- Axle for one guide roller of a lift mast or its carriage. Distances count outward from the face of the plate that carries it.
- The plate is 16 or 25 mm thick, with a 45 mm hole. On the 16 mm plates another pad slides across the far face, so nothing may stand out there.
- Roller: bore 45 mm, inner ring from 4 to 27 mm, tread from 4 to 35.6 mm. A 1 mm shim lies under the ring, and a circlip for a 45 mm shaft holds it.
- The next frame's web is at 38 mm. A pad takes the side load there: with its shims it is 5.7 mm thick and needs 0.3 mm of play. Its plug is 12.08 mm in diameter and 12 mm long.
- Radial load: up to 25 kN at the middle of the tread.
- 4,000 a year.

The stub is a short cantilever that must become one with its plate. I turn it from S355 bar, which welds readily.

A 44.8 mm plug enters the hole for 16 mm, the depth of the thinner plate. Its end has an 11 mm bevel, to be filled with weld from behind and ground flush where a pad passes. A 58 mm shoulder, 3 mm high, seats on the plate and, with the shim, puts the roller at 4 mm.

The load acts 19.8 mm from the plate. 25 kN x 19.8 mm = 495 N m, which gives 56 MPa in the plug, far below the 335 MPa yield of bar this thick.

The circlip groove is 42.5 mm in diameter and starts at 27 mm. The stub ends at 32 mm, which leaves 6 mm for the pad, its shims and the play. A 12 mm hole, 13 mm deep, takes the pad's plug with a light press fit and room at its end.

The model, in build123d:

```python
"""Roller stub. Its plug goes through a 16 mm plate, and ends 9 mm inside a 25 mm one. The bevel is welded full from the back, and ground flush in the 16 mm plates."""

from build123d import *

CHANNEL_T = 16
ROLLER_GAP = 4
STUB_D = 45
STUB_PLUG = 45
STUB_BEVEL = 11
STUB_END = ROLLER_GAP + 28
THRUST_PLUG = (12, 12)
ROLLER_SHIM = 1
ADD, CUT = Mode.ADD, Mode.SUBTRACT
WAY = {"x": Vector(1, 0, 0), "y": Vector(0, 1, 0), "z": Vector(0, 0, 1)}


def plane(axis, at):
    """The sketch plane across an axis: (y, z) across x, (x, z) across y, (x, y) across z."""
    return {"x": Plane.YZ.offset(at), "y": Plane.XZ.offset(-at), "z": Plane.XY.offset(at)}[axis]


def spot(axis, at, place):
    return plane(axis, at).from_local_coords(tuple(place))


def profile(corners):
    """A sketch through corners (u, v) or (u, v, radius)."""
    with BuildSketch() as sketch:
        Polygon(*[c[:2] for c in corners], align=None)
        for u, v, *radius in corners:
            if radius and radius[0]:
                fillet(sketch.vertices().sort_by_distance((u, v, 0))[0], radius[0])
    return sketch.sketch


def bosses(axis, span, diameter, places=((0, 0),), mode=ADD):
    add([Solid.make_cylinder(diameter / 2, abs(span[1] - span[0]), Plane(spot(axis, min(span), p), z_dir=WAY[axis])) for p in places], mode=mode)


def holes(axis, span, diameter, places=((0, 0),)):
    bosses(axis, span, diameter, places, CUT)


def turned(steps, on=Plane.XY, mode=ADD):
    """Revolves corners (diameter, z) or (diameter, z, chamfer) about a plane's normal."""
    points, corners = [Vector(s[0] / 2, s[1]) for s in steps], []
    for k, (step, here) in enumerate(zip(steps, points)):
        beside = (points[k - 1], points[(k + 1) % len(points)])
        corners += [here + (other - here).normalized() * step[2] for other in beside] if len(step) > 2 else [here]
    section = Plane(on.origin, x_dir=on.x_dir, z_dir=-on.y_dir) * profile([(c.X, c.Y) for c in corners])
    revolve(section, Axis(on.origin, on.z_dir), mode=mode)


with BuildPart() as p:
    shoulder, seat = ROLLER_GAP - ROLLER_SHIM, ROLLER_GAP + 23      # shims set the roller in its track
    turned([(0, -CHANNEL_T), (STUB_PLUG - 0.2, -CHANNEL_T, STUB_BEVEL), (STUB_PLUG - 0.2, 0), (58, 0), (58, shoulder), (STUB_D, shoulder), (STUB_D, seat), (42.5, seat), (42.5, seat + 1.85),
            (STUB_D, seat + 1.85), (STUB_D, STUB_END, 0.8), (0, STUB_END)])
    holes("z", (STUB_END - THRUST_PLUG[1] - 1, STUB_END), THRUST_PLUG[0])

result = p.part
```
